The lower cover of an indoor robot closes the space round wheels and electronics. Heights are above the floor; x is right and y forward from the centre.

- Top edge at 216, meeting a trim 500 square, with sides bowed at R800 and corners of R130.
- Chassis plate: underside at 85, M5 threads at (±85, ±45), (±58, 165), (0, −170).
- Casters swing within 52 of (±130, ±176).
- Tyres 165 × 43, centred at x = ±191.5 and 82.5 high, move 12 up and down.
- A 20 mm pipe passes at (−88, −80).
- Rear: a recess 62 × 60, centred 177 high, and two pairs of 16 mm sensors, 26 apart, at x = ±78, 140 high.
- Front: a hatch 244 × 112, centred 142 high, with M4 press-in inserts, 6 mm across, at x = ±131.

It must pass 10 mm sills, and take feet and wet mops. 1,000 a year.

One moulding in ABS gives a tough, washable cover, and 1,000 a year can carry its tool. The wall is 3 mm.

The sides narrow downward by 1° so that it leaves the mould, and the lower edge rolls in at R18. The underside is 35 mm up, 25 mm above a sill.

Seven feet rise from the floor to the chassis plate. They are hollow from below, which keeps their walls near 3 mm and hides the screw heads; each has a 4 mm top with a 5.8 mm hole. Casters swing in 107 mm openings. The tyres pass slots of 66 × 164 mm, long enough when a wheel drops by 12 mm. A 140 × 210 mm opening in the middle lets water out.

The recess and hatch windows widen outward, so two slides can form them. The sensor holes, 16.5 mm, and the insert holes are square to a bowed wall, and are drilled after moulding.

The model, in CadQuery:

```python
"""Skirt."""

import math
import cadquery as cq

HALF, SIDE_R, CORNER_R = 250, 800, 130  # a square with bowed sides
WALL = 3
ROOT_R = 1.5
SEAT_R = 1
SKIRT_Z, SKIRT_TOP, SKIRT_DRAFT, SKIRT_EDGE = 35, 216, 1, 18
SONAR_X = 78
SONAR_Z = 140
SONAR_PITCH = 26
SONAR_HOLE = 16.5
PORT_W, PORT_H, PORT_Z = 62, 60, 177
DOCK_Z = 142
HATCH = (244, 112, 6)
HATCH_SCREW_X = 131
INSERT_D = 6
BASE_Z = 85
M5_CLEAR = 5.8
CASTER_X = 130
CASTER_Y = 176
FLOOR_VENT = (140, 210, 8)
TRACK = 380
DRAIN_AT = (-88, -80)


def four(x, y):
    return [(x, y), (-x, y), (-x, -y), (x, -y)]


CASTERS = four(CASTER_X, CASTER_Y)
SKIRT_BOSSES = [*four(85, 45), (58, 165), (-58, 165), (0, -170)]


def lean(height, degrees):
    return height * math.tan(math.radians(degrees))


def polar(radius, degrees):
    return radius * math.cos(math.radians(degrees)), radius * math.sin(math.radians(degrees))


def cones(points, d0, d1, z0, z1):
    """Upright cones at these points."""
    cone = cq.Solid.makeCone(d0 / 2, d1 / 2, z1 - z0, cq.Vector(0, 0, z0))
    return cq.Workplane("XY").pushPoints(points).eachpoint(lambda place: cone.moved(place))


def rounded(width, length, radius):
    return cq.Sketch().rect(width, length).vertices().fillet(radius)


def facing_down(z):
    return cq.Workplane(cq.Plane((0, 0, z), (1, 0, 0), (0, 0, -1)))


def plan(workplane, inset=0.0):
    """The body's outline from above, drawn in by inset: four side arcs and four corner arcs."""
    back = SIDE_R - HALF
    corner = (math.sqrt(2 * (SIDE_R - CORNER_R) ** 2 - back**2) - back) / 2
    turn = math.atan2(corner, corner + back)
    # where a side arc meets a corner arc
    x = (SIDE_R - inset) * math.cos(turn) - back
    y = (SIDE_R - inset) * math.sin(turn)
    reach, angle = math.hypot(x, y), math.degrees(math.atan2(y, x))
    tip = corner * math.sqrt(2) + CORNER_R - inset

    outline = workplane.moveTo(*polar(reach, -angle))
    for a in range(0, 360, 90):
        outline = outline.threePointArc(polar(HALF - inset, a), polar(reach, a + angle))
        outline = outline.threePointArc(polar(tip, a + 45), polar(reach, a + 90 - angle))
    return outline.close()


def skirt_body(inset=0.0, above=0):
    """The skirt's outer body, or the room at inset inside it; z = 0 is its underside."""
    start = SKIRT_TOP - SKIRT_Z + above
    return (
        plan(facing_down(start), inset - lean(above, SKIRT_DRAFT))
        .extrude(start - inset, taper=SKIRT_DRAFT)
        .faces("<Z")
        .edges()
        .fillet(SKIRT_EDGE - inset)
    )


def on_skirt(end, x, z):
    """A level place on the skirt's rear (end 0) or front (180), square to its bowed wall."""
    bow, radius = math.degrees(math.asin(x / SIDE_R)), SIDE_R - lean(SKIRT_TOP - z, SKIRT_DRAFT)
    return (
        cq.Location((0, 0, 0), (0, 0, 1), end)
        * cq.Location((0, SIDE_R - HALF, 0), (0, 0, 1), bow)
        * cq.Location(cq.Plane((0, -radius, z - SKIRT_Z), (1, 0, 0), (0, -1, 0)))
    )


SONARS = [on_skirt(0, side * SONAR_X, SONAR_Z) for side in (1, -1)]
HATCH_SCREWS = [
    on_skirt(180, side * HATCH_SCREW_X, DOCK_Z) * cq.Location((0, 0, 0), (1, 0, 0), SKIRT_DRAFT)
    for side in (1, -1)
]


def transducers(sonars):
    return [place * cq.Location((x, 0, 0)) for place in sonars for x in (-SONAR_PITCH / 2, SONAR_PITCH / 2)]


SKIRT_DRILLS = {SONAR_HOLE: transducers(SONARS), INSERT_D: HATCH_SCREWS}


def window(width, height, radius, out, z):
    """A cutter for a window in the front (out = 1) or rear (-1) wall; it widens outward for the slide."""
    plane = cq.Plane((0, out * (HALF + 10), z - SKIRT_Z), (1, 0, 0), (0, -out, 0))
    return cq.Workplane(plane).placeSketch(rounded(width + 0.5, height + 0.5, radius)).extrude(28, taper=1)


top = BASE_Z - SKIRT_Z
skirt = skirt_body().cut(skirt_body(WALL, 1))

# hollow feet under the base plate
skirt = (
    skirt.union(cones(SKIRT_BOSSES, 22, 18, WALL, top))
    .cut(cones(SKIRT_BOSSES, 16.4, 12.6, 0, top - 4))
    .cut(cones(SKIRT_BOSSES, M5_CLEAR + 0.2, M5_CLEAR, top - 4, top))
)
for d, z, radius in ((22, WALL, ROOT_R), (16.4, 0, ROOT_R + WALL), (12.6, top - 4, SEAT_R)):
    skirt = (
        skirt.edges("%CIRCLE")
        .filter(lambda e: abs(2 * e.radius() - d) < 0.01 and abs(e.Center().z - z) < 0.001)
        .fillet(radius)
    )

skirt = skirt.cut(cones(CASTERS, 107.4, 107, 0, 10))
skirt = skirt.cut(
    cq.Workplane("XY", origin=(0, 0, -1))
    .pushPoints([(TRACK / 2 - 1, 0), (1 - TRACK / 2, 0)])
    .placeSketch(rounded(66, 164, 12))
    .extrude(WALL + 2, taper=1)
)
skirt = skirt.cut(cones([DRAIN_AT], 24.2, 24, 0, WALL + 1))
skirt = skirt.cut(facing_down(WALL + 1).placeSketch(rounded(*FLOOR_VENT)).extrude(WALL + 2, taper=1))
skirt = skirt.cut(window(PORT_W, PORT_H, 6, -1, PORT_Z)).cut(window(*HATCH, 1, DOCK_Z))

for d, places in SKIRT_DRILLS.items():
    drill = cq.Solid.makeCylinder(d / 2, WALL + 4, cq.Vector(0, 0, -WALL - 2))
    for place in places:
        skirt = skirt.cut(cq.Workplane(obj=drill.moved(place)))

result = skirt
```
